This rotor moves the water of a pool cleaner: in through its filters, and out upward as a jet that presses it on to walls. It needs to pass 12 m³/h against 0.05 bar.

Heights are from the pool floor, in mm:

- Shaft: vertical, 8 across, with a flat 1 deep from z 157 to its end at z 172, and an M4 thread in that end.
- Duct: bore radius 34.0 at z 157, narrowing evenly to 33.5 at z 203.
- Free height: z 145 to 200.
- Drive: 2,800 rpm, anticlockwise from above; 0.27 N m rated, 0.6 N m peak.
- It must come off with one screwdriver, for clearing hair.
- Grit that passes a 180 micron filter runs through it, in chlorinated water.

One per machine; 12,000 a year.

12 m³/h at 0.05 bar is much flow at little pressure, so the blades are a shallow screw. With a lead of 44 mm, 2,800 rpm advances 2.05 m/s; over the ring between hub and tips, 3,190 mm², that is 23.6 m³/h without slip. About half may be lost.

Three blades each wrap 90 degrees, which leaves open gaps between them. Seen from above no blade covers another, so a two-part mould makes it, with a parting that climbs through each blade. The tips, at radius 32.7 mm, clear the duct by 1.1 to 1.3 mm.

The hub's bore has a flat to match the shaft's. At 0.6 N m the flat carries about 340 N on half its width, 2.65 x 14 mm: 9 MPa on average and about twice that at the edge, easy for glass-filled PP. The glass also keeps the blades stiff. They are 2.2 mm thick measured upright, but square to their faces 2.15 mm at the tips and only 1.6 mm at the hub, where they bend most. A floor of 2.7 mm over the shaft's end takes a single M4 screw.

CAD program (build123d, mm):

```python
"""Propeller. Turning anticlockwise from above, it drives the water up."""

import math
from build123d import *

DRAFT = 1
SHUT_OFF = 3.5  # the lean of an opening where steel shuts on steel
SHAFT_D = 8
FLAT_DEEP = 1
HUB_FLOOR = 2.7
PUMP_FLAT = 158
PUMP_END = 172
BLADES, BLADE_ANGLE, BLADE_LEAD, BLADE_T, BLADE_Z, PROPELLER_R = 3, 90, 44, 2.2, 160, 32.7
LOW = (Align.CENTER, Align.CENTER, Align.MIN)
SUB = Mode.SUBTRACT


def tan(degrees):
    return math.tan(math.radians(degrees))


def drafted(shape, size, z0, z1, out=0.0, draft=DRAFT, at=(0, 0), plane=Plane.XY):
    """A prism of that outline at z0, which narrows toward z1 by the draft (widens, if that is negative)."""
    base = shape(size, out)
    if base.edges().filter_by(GeomType.ELLIPSE):
        prism = Solid.make_loft([Pos(0, 0, z0) * base.outer_wire(), Pos(0, 0, z1) * shape(size, out - abs(z1 - z0) * tan(draft)).outer_wire()], ruled=True)
    else:
        prism = Solid.extrude(Pos(0, 0, z0) * base, (0, 0, z1 - z0))
        if draft:
            sides = [f for f in prism.faces() if abs(f.normal_at().Z) < 0.5]
            prism = prism.draft(sides, Plane((0, 0, z0), z_dir=(0, 0, z1 - z0)), draft)
    return Location(plane) * Pos(*at) * prism


def peg(d, z0, z1, draft=DRAFT, mode=Mode.ADD):
    """A boss or a cored hole at each current location: d across at z0, narrowing toward z1."""
    with Locations(Location((0, 0, z0), (0 if z1 > z0 else 180, 0, 0))):
        if draft:
            Cone(d / 2, d / 2 - abs(z1 - z0) * tan(draft), abs(z1 - z0), align=LOW, mode=mode)
        else:
            Cylinder(d / 2, abs(z1 - z0), align=LOW, mode=mode)


def flatted(size, out=0.0):
    """The bore for a shaft with a flat."""
    with BuildSketch(mode=Mode.PRIVATE) as sketch:
        Circle(size / 2 + out)
        split(bisect_by=Plane.YZ.offset(size / 2 - FLAT_DEEP + out), keep=Keep.BOTTOM)
    return sketch.face()


def blade_section(angle, r0, r1, high, floor=None):
    """An upright rectangle on the blades' helix, at an angle from the leading edge. If it reaches down to a floor, its foot spreads outward and away from the blade's middle."""
    z = BLADE_Z + angle / 360 * BLADE_LEAD
    out = (z + high - floor) * tan(SHUT_OFF) if floor else 0
    aside = out * (1 - 2 * angle / BLADE_ANGLE)
    return Wire.make_polygon([(r0, aside, floor or z), (r1 + out, aside, floor or z), (r1, 0, z + high), (r0, 0, z + high)]).rotate(Axis.Z, -angle)


def blade_ramps(past=2):
    """What lies under the middle of each blade, and a little past its edges."""
    ramp = Solid.make_loft([blade_section((BLADE_ANGLE + 2 * past) * k / 6 - past, 5.5, PROPELLER_R + 4, BLADE_T / 2, PUMP_FLAT - 1) for k in range(7)])
    return [Rot(0, 0, 360 / BLADES * k) * ramp for k in range(BLADES)]


top = PUMP_END + HUB_FLOOR
with BuildPart() as part:
    peg(14.6, PUMP_FLAT, top, 0.6)
    add(blade_ramps(), mode=SUB)
    add([ramp & Solid.make_cone(7.1, 7.3, top - PUMP_FLAT, Plane.XY.offset(PUMP_FLAT)) for ramp in blade_ramps()])  # under the blades the hub is drafted the other way
    blade = Solid.make_loft([blade_section(BLADE_ANGLE * k / 6, 6.3, PROPELLER_R, BLADE_T) for k in range(7)])
    with PolarLocations(0, BLADES):
        add(blade)
    add(drafted(flatted, SHAFT_D, PUMP_FLAT, PUMP_END, 0.17, 0.55), mode=SUB)
    peg(4.4, PUMP_END, top, 0, SUB)

result = part.part
```
